- Job: a plain bearing for one end of a small gear spindle in a servo; it also takes the end thrust of the gear beside it.
- Spindle: hardened steel, 2.00 mm (a loose pin) or 1.98 mm (a turning journal). The hardest-loaded pin ends 1.7 mm beyond the gear's end face, its last 0.2 mm chamfered.
- Housing: aluminium, with a 4 mm H7 bore at least 1.7 mm deep. The flat face round the bore is 7 mm across at the tightest place.
- The gear's end face has to run 0.3 mm above the housing's face.
- Load: up to 290 N sideways when the servo stalls, for 2 s at most.
- Lubrication: lithium grease, put in once.
- Spindles are put in and taken out by hand.
- Needed: 12,000 a year.

A steel spindle in an aluminium housing wants a softer, greased bearing metal between them, so I turn the bush from C360 brass bar.

The body is 4.03 mm h7. In the H7 bore it is 0.006 to 0.03 mm tight, so it stays put without glue. Pressing closes the bore, so it is reamed to 2.02 mm and ends near 2.01 mm, a slip fit for the pin.

A flange 5 mm across and 0.3 mm thick sets the gear's running height and keeps steel off the aluminium. It stays inside the 7 mm face.

The whole bush is 2 mm long. Between the chamfers, 1.3 mm of it bears on the hardest-loaded pin. At stall that gives 290 / (2 × 1.3) = 112 MPa, still below the brass's yield. A 0.2 mm chamfer at the mouth guides the spindle in, and another on the body starts the press.

The part in FreeCAD (millimetres):

```python
"""Pin bush."""

import FreeCAD as App
import Part
from FreeCAD import Vector

edge_break = 0.2
bush_d, bush_press, bush_length, flange_d, flange = 4, 0.03, 2, 5, 0.3  # pressed into H7 seats
bush_bore = 2.02  # pressing closes it to 2.01, a slip fit on the pin


def half_section(points):
    """A turned outline (radius, height), ready to revolve about Z."""
    corners = [Vector(radius, 0, height) for radius, height in points]
    return Part.Face(Part.makePolygon(corners + corners[:1]))


def bush_outline():
    """From the flange's face, which the gear runs on, to the end that is pressed in."""
    body = (bush_d + bush_press) / 2
    return [(flange_d / 2, 0), (flange_d / 2, flange), (body, flange), (body, bush_length - edge_break), (body - edge_break, bush_length)]


r = bush_bore / 2
profile = half_section([(r, edge_break), (r + edge_break, 0), *bush_outline(), (r, bush_length)])
bush = profile.revolve(Vector(0, 0, 0), Vector(0, 0, 1), 360)

result = bush
Part.show(result)
```
